- One shaft moves and insulates the three contact arms of a 660 V breaker, 75 mm apart. It turns 17 degrees.
- Datum: its axis, contacts closed.
- Bearings: 19.4 mm open slots in walls 48.5 mm either side of the middle, and saddles of the same bore 28.5 mm either side, which take the links' thrust.
- Arms: 8 mm thick, on 5 mm pins 11 mm above and 28 mm behind the axis. They yield 3 degrees on closing, 11 in a short circuit. Braids join their flanks 48 mm above the pins.
- Contact springs: 12 mm across, 33 mm long, pressing on the arms 45 mm above the pins.
- Drive: two links, 7.8 mm apart, on a 6 mm pin 38 mm above and 2 mm before the axis; 540 N. Each arm's contact presses 68 N, 98 mm from the axis.
- The handle's yoke, legs 29 to 31.5 mm from the middle, must lever stuck contacts open about 35 mm before the axis; 1 kN in all.
- Nearby arcs; no side-moving tool parts; 6,000 a year.

The shaft joins three live arms, so it must insulate, and it must not melt near an arc. I compression-mould it in glass-filled polyester (BMC), parted along the axis.

An outer pole twists the 19 mm shaft with 68 x 98 mm = 6.7 N·m, or about 5 MPa. If that pole welds, the yoke's 1 kN at 35 mm twists it with 35 N·m, or about 26 MPa, which is still to be tested. Collars of 23 mm outside the walls cover the bearing gaps.

Each arm sits in an 18 mm wide holder, in a slot open to the back. From 20 mm above the axis the slot is deeper, so a short circuit can throw the arm. The cheeks are cut back there to bare its flanks for the braids. A tower above holds the spring in a pocket with a 4 mm floor.

Two horns reach 36 mm forward into the yoke's way. They lever the contacts open, and block the handle if a pole is welded.

All slots and pockets follow the mould's opening. The pin holes run across it, so they are drilled afterwards in a jig, 5.1 and 6.1 mm.

The part in build123d (millimetres):

```python
"""Crossbar, from its axis: x up, y to the front, z along the axis."""

from math import radians, tan
from build123d import *

HALF = 112.5
BACK = 142
PITCH = 75
POLES = (-PITCH, 0, PITCH)
SIDES = (-1, 1)
DRAFT = 0.6  # on all moulded walls
SHUT_OFF = 3  # the draft of openings in which the mould's halves shut on each other
LINK_PIN_HOLE = 6.1
CROSSBAR_D = 19
COLLAR_X = 52
CROSSBAR_CORE = 7  # a cored hole where each holder thickens the shaft
LUG = (38, 2)
LOWER_X = 3.9
KICKER_U = (-8, 4)
KICKER_X = (29.2, 38)
KICKER_TOP = 36
KICKER_R = 5.5
ARM_T = 8
ARM_PIVOT = (11, -28)
ARM_HOLE = 5.1
HOLDER_HALF, HOLDER_U, HOLDER_BACK, SLOT_FLOOR, RELIEF_U, RELIEF_FLOOR = 9, (-7.5, 65.5), -35, -15.5, (11, 46.5), -5.6
BLOW_OPEN = (20, -8.7)  # from here on the arm's slot is this deep
CHEEK_END = 42  # the holder's cheeks fall away up to here, and bare the arm's flanks for the braids
TOWER_U, TOWER_TOP, TOWER_FLOOR = 56, 17, 13
CONTACT_SPRING = (12, 2.1)


def both_sides(half):
    """A whole outline from its right half."""
    return [*half, *[(-c[0], *c[1:]) for c in reversed(half)]]


def rect(x0, x1, y0, y1, r=0):
    return [(x0, y0, r), (x1, y0, r), (x1, y1, r), (x0, y1, r)]


CUT = Mode.SUBTRACT
UP = (Align.CENTER, Align.CENTER, Align.MIN)


def profile(corners, plane=Plane.XY):
    """A face from corners (x, y) or (x, y, radius), whose normal is the plane's."""
    with BuildSketch() as sketch:
        with BuildLine():
            FilletPolyline([c[:2] for c in corners], radius=[(*c, 0)[2] for c in corners], close=True)
        make_face()
    face = sketch.face()
    return plane.location * (face if face.normal_at().Z > 0 else -face)


def drafted(corners, y0, y1, draft=DRAFT):
    """An outline in (x, z) at y0, drawn to y1 and narrowing by its draft."""
    plane = Plane.XZ.offset(-y0)
    solid = Solid.extrude(profile(corners, plane), (0, y1 - y0, 0))
    walls = solid.faces().filter_by(Axis.Y, reverse=True)
    return solid.draft(walls, plane, draft if y1 < y0 else -draft) if draft else solid


def prism(corners, y0, y1, mode=Mode.ADD, draft=DRAFT):
    add(drafted(corners, y0, y1, draft), mode=mode)


def posts(places, d, y0, y1, mode=Mode.ADD, draft=DRAFT):
    """Round bosses or cored holes at (x, z), d across at y0 and narrowing to y1."""
    with Locations(*[Location((x, y0, z), (90 if y1 < y0 else -90, 0, 0)) for x, z, *_ in places]):
        h = abs(y1 - y0)
        return Cone(d / 2, d / 2 - h * tan(radians(draft)), h, align=UP, mode=mode) if draft else Cylinder(d / 2, h, align=UP, mode=mode)


def holes(places, d):
    """Through holes along z."""
    with Locations(*[p[:2] for p in places]):
        Cylinder(d / 2, 2 * BACK, mode=CUT)


def shaft(d, collar, end):
    """A moulded shaft along z with a flash collar outside each wall."""
    half = [(COLLAR_X, d / 2), (COLLAR_X + 0.3, collar / 2), (COLLAR_X + 2.7, collar / 2), (COLLAR_X + 3, d / 2), (end, d / 2), (end + 0.3, 0)]
    revolve(profile([(r, z) for z, r in both_sides(half)], Plane.XZ), Axis.Z)


def relief(x):
    return drafted(rect(*RELIEF_U, x - HOLDER_HALF - 2, x + HOLDER_HALF + 2), 0, RELIEF_FLOOR, SHUT_OFF)


drilled = True

with BuildPart() as bar:
    shaft(CROSSBAR_D, CROSSBAR_D + 4, PITCH + CROSSBAR_CORE)
    for x in POLES:
        prism(rect(HOLDER_U[0] - 0.3, HOLDER_U[1], x - HOLDER_HALF, x + HOLDER_HALF), 0, HOLDER_BACK)
        prism(rect(RELIEF_U[1], HOLDER_U[1], x - HOLDER_HALF, x + HOLDER_HALF), 0, TOWER_TOP)
        add(relief(x), mode=CUT)
        for start, floor in ((HOLDER_U[0] - 2, SLOT_FLOOR), BLOW_OPEN):
            prism(rect(start, HOLDER_U[1] + 2, x - ARM_T / 2 - 0.5, x + ARM_T / 2 + 0.5), HOLDER_BACK, floor, CUT)
        posts([(TOWER_U, x)], CONTACT_SPRING[0] + 1.2, HOLDER_BACK, TOWER_FLOOR, CUT)
        posts([(0, x)], CROSSBAR_CORE, SLOT_FLOOR, 0, CUT)
    cheeks = [(BLOW_OPEN[0], HOLDER_BACK), (CHEEK_END, SLOT_FLOOR, 10), (HOLDER_U[1] + 1, SLOT_FLOOR), (HOLDER_U[1] + 1, HOLDER_BACK)]
    extrude(profile(cheeks), HALF, both=True, mode=CUT)
    prism(rect(LUG[0] - 11, RELIEF_U[1] + 1, 0.15 - LOWER_X, LOWER_X - 0.15), RELIEF_FLOOR, LUG[1] + 8.5)  # lug for the links
    for s in SIDES:  # the yoke levers the contacts open by these horns, and cannot reach OFF while a pole is welded
        prism(rect(*KICKER_U, *[s * x for x in KICKER_X]), 0, KICKER_TOP)
    fillet(bar.edges().group_by(Axis.Y)[-1].filter_by(Axis.Z), KICKER_R)
    if drilled:
        holes([ARM_PIVOT], ARM_HOLE)
        holes([LUG], LINK_PIN_HOLE)

result = bar.part
```
